- End wall of a flat box round an air-driven turning stage. It carries two hose couplings and lets a key reach two stop screws inside.
- Datum: middle of the wall's foot on the base; y across, z up.
- It stands between two side walls, 138 mm apart. The cover lies at z 37.5.
- M3 clearance holes in the neighbours, all 3 mm inside the box's outer face: base and cover at y ±44, side walls at z 6.25 and 31.25.
- Couplings at y ±37, z 18.5: 1/2-24 thread (12.7 mm), 14 mm long, with a 3 mm nut inside. Hoses are plugged in and pulled out by hand.
- Stop screws at y ±15.75, z 14.5, turned with a 4 mm hex key from outside.
- Two M3 adjusting screws press on the inner face at y ±59.5, z 9.5.
- Clean room, 15 to 30 °C. 40 a year.

The wall has to hold two couplings against a hand's push and pull, and take screws from all four edges. That calls for plate rather than sheet: 6061-T6, milled lying flat and anodised black. The eight edge threads are drilled in a jig.

I make it 6 mm thick. An M3 thread in the middle of the edge then has 1.5 mm of metal on each side. The coupling's 14 mm thread passes the wall and its 3 mm nut with 5 mm to spare. The edge threads are 7 mm deep.

The coupling holes are 13 mm, which leaves 0.15 mm round the thread; the nut does the clamping.

Two 9.5 mm holes lie in line with the stop screws. A 4 mm hex key is 4.6 mm across its corners, so it passes easily, and an end position can be reset with the wall in place. The face is left solid where the adjusting screws press.

CAD program (build123d, mm):

```python
"""Port wall."""

from build123d import *

PITCH = {2: 0.4, 2.5: 0.45, 3: 0.5, 4: 0.7, 5: 0.8, 6: 1}
CHIP_ROOM = 3  # pitches of plain hole under a blind thread
BASE_W = 150
BASE_T = 9
WALL_T = 6
WALL_H = 37.5
END_W = BASE_W - 2 * WALL_T
END_SCREW_Y = 44
CORNER_PITCH = 25
CORNER_SCREW_Z = ((WALL_H - CORNER_PITCH) / 2, (WALL_H + CORNER_PITCH) / 2)
WALL_THREAD = 7  # M3 in the walls' edges
PORT_Y, PORT_Z, PORT_HOLE = 37, 27.5, 13  # for the couplings' 1/2-24 panel thread
ACCESS_D = 9.5  # a hex key reaches the stop screws through the wall
BORE_PITCH = 31.5
BORE_Z = 23.5
BORE_Y = BORE_PITCH / 2
UP = (Align.CENTER, Align.CENTER, Align.MIN)
WAYS = {"+x": (1, 0, 0), "-x": (-1, 0, 0), "+y": (0, 1, 0), "-y": (0, -1, 0), "+z": (0, 0, 1), "-z": (0, 0, -1)}


def facing(way, x, y, z):
    """A place whose own z points that way; on an upright face its own y points up."""
    across = {"+x": "+y", "-x": "-y", "+y": "-x"}.get(way, "+x")
    return Plane((x, y, z), WAYS[across], WAYS[way]).location


BORES = (-BORE_Y, BORE_Y)
END_WALL_THREADS = ([(way, 0, s * END_SCREW_Y, z) for way, z in (("-z", 0), ("+z", WALL_H)) for s in (-1, 1)]
                    + [(way, 0, s * END_W / 2, z) for way, s in (("-y", -1), ("+y", 1)) for z in CORNER_SCREW_Z])


def turned(*profile):
    """A solid of revolution about z, from (diameter, z) corners."""
    with BuildPart() as solid:
        with BuildSketch(Plane.XZ):
            with BuildLine():
                Polyline(*[(d / 2, z) for d, z in profile], close=True)
            make_face()
        revolve(axis=Axis.Z)
    return solid.part


def tapped(d, depth, drill_depth=None):
    """The room of a blind tapped hole below z = 0."""
    core, deep = d - PITCH[d], drill_depth or depth + CHIP_ROOM * PITCH[d]
    return turned((0, 0), (d, 0), (d, -depth), (core, -depth), (core, -deep), (0, -deep - 0.3 * core))


def end_wall():
    with BuildPart() as wall:
        Box(WALL_T, END_W, WALL_H, align=UP)
        with Locations(*[facing(*place) for place in END_WALL_THREADS]):
            add(tapped(3, WALL_THREAD), mode=Mode.SUBTRACT)
    return wall.part


with BuildPart() as wall:
    add(end_wall())
    with Locations(*[facing("+x", 0, s * PORT_Y, PORT_Z - BASE_T) for s in (-1, 1)]):
        Hole(PORT_HOLE / 2)
    with Locations(*[facing("+x", 0, y, BORE_Z - BASE_T) for y in BORES]):
        Hole(ACCESS_D / 2)

result = wall.part
```
